- Holds one arm of a delivery drone in its central frame and lets the arm be removed.
- Datum: the arm's axis, x outward from the socket's inner end.
- Frame: two plates, faces at z ±15, with M3 clearance holes at x 5 and 27, y ±15.5. They end near x = 32. An upright M3 bolt passes both plates at x = 16.
- Arm: carbon tube, 25 mm outside, 1 mm wall, inner end at x = 3, with a 3.05 mm cross hole at x = 16. It must neither turn nor rattle.
- A motor plug, 18 × 8 mm, and its leads pass out of the tube's inner end.
- Load: 34 N upward at x = 446, reversing when the drone lands.
- Outdoors, with vibration at 53 to 73 Hz.
- 600 a year.

A tube that rattles would wear its own hole, so I grip it over a long length and leave the bolt to keep and clock it. The bore is 25.1 mm and holds 99 mm of tube. At the mouth the arm still brings 34 N × 344 mm = 11.7 N m.

I mill it from 6061 bar. A 32 × 38 × 30 mm block fills the gap between the plates, with M3 threads 8 mm deep from both faces. Outside the frame it thins to a collar 32 mm wide, then to a 29 mm sleeve with a wall just under 2 mm.

The clamp's lug hangs below the plates' level, so it sits outside them, from x = 52 to 76. Two M3 screws at 58 and 70 close a 1.2 mm slit, sawn from below with a 63 mm cutter. The inner shoulder stops the tube; its 22 mm hole passes the plug, whose diagonal is 19.7 mm.

CAD program (CadQuery, mm):

```python
"""Root socket."""

import cadquery as cq

LEAD_IN = 0.5
M3_CLEAR = 3.4
M3_CORE = 2.5
TUBE_SEAT = 25.1
FRAME_GAP = 30
SOCKET_BLOCK, SOCKET_W = 32, 38
COLLAR_D, COLLAR_END, SLEEVE_D, SOCKET_L = 32, 76, 29, 102
SOCKET_STOP, SOCKET_MOUTH = 3, 22  # shoulder for the tube, and the cable way through it
SOCKET_HOLES = [(x, y) for x in (5, 27) for y in (-15.5, 15.5)]
TAP_DEPTH, DRILL_DEPTH = 8, 10
CROSS_X = 16
BOLT_FIT = 3.1
LUG_X, LUG_W, LUG_Z, LUG_BLEND = 52, 14, -26, 8.5
PINCH_X, PINCH_Z = (58, 70), -20.5
SLIT_W, SLIT_SAW, SLIT_AT = 1.2, 63, (56, -42.5)

half = FRAME_GAP / 2

# The collar with the lug that hangs from it
collar = (
    cq.Workplane("YZ")
    .circle(COLLAR_D / 2)
    .extrude(COLLAR_END)
    .moveTo(0, LUG_Z / 2)
    .rect(LUG_W, -LUG_Z)
    .extrude(COLLAR_END)
    .edges("|X")
    .filter(lambda e: LUG_Z + 1 < e.Center().z < -1)
    .fillet(LUG_BLEND)
    .intersect(
        cq.Workplane("XY").box(COLLAR_END, SOCKET_W, FRAME_GAP, centered=(False, True, True))
    )
)

block = cq.Workplane("XY").box(SOCKET_BLOCK, SOCKET_W, FRAME_GAP, centered=(False, True, True))
lug = cq.Workplane("XY", origin=(LUG_X, 0, LUG_Z)).box(
    COLLAR_END - LUG_X, LUG_W, -half - LUG_Z, centered=(False, True, False)
)
sleeve = (
    cq.Workplane("YZ").workplane(offset=COLLAR_END)
    .circle(SLEEVE_D / 2)
    .extrude(SOCKET_L - COLLAR_END)
)
seat = cq.Workplane("YZ").workplane(offset=SOCKET_STOP).circle(TUBE_SEAT / 2).extrude(SOCKET_L)
mouth = cq.Workplane("YZ").circle(SOCKET_MOUTH / 2).extrude(SOCKET_STOP)

socket = (
    collar.union(block)
    .union(lug)
    .union(sleeve)
    .cut(seat)
    .cut(mouth)
    .faces(">X")
    .edges(cq.selectors.RadiusNthSelector(0))
    .chamfer(LEAD_IN)
)

tapped = (
    cq.Workplane("XY").workplane(offset=half)
    .pushPoints(SOCKET_HOLES)
    .circle(M3_CORE / 2)
    .extrude(-DRILL_DEPTH)
    .pushPoints(SOCKET_HOLES)
    .circle(3 / 2)
    .extrude(-TAP_DEPTH)
)
socket = socket.cut(tapped).cut(tapped.mirror("XY"))

pinch = (
    cq.Workplane("XZ")
    .pushPoints([(x, PINCH_Z) for x in PINCH_X])
    .circle(M3_CLEAR / 2)
    .extrude(-LUG_W / 2)
    .pushPoints([(x, PINCH_Z) for x in PINCH_X])
    .circle(3 / 2)
    .extrude(LUG_W / 2)
)
cross = cq.Workplane("XY").center(CROSS_X, 0).circle(BOLT_FIT / 2).extrude(half, both=True)
slit = (
    cq.Workplane("XZ")
    .center(SLIT_AT[0] + SOCKET_L / 2, SLIT_AT[1])
    .slot2D(SOCKET_L + SLIT_SAW, SLIT_SAW)
    .extrude(SLIT_W / 2, both=True)
)

result = socket.cut(pinch).cut(cross).cut(slit)
```
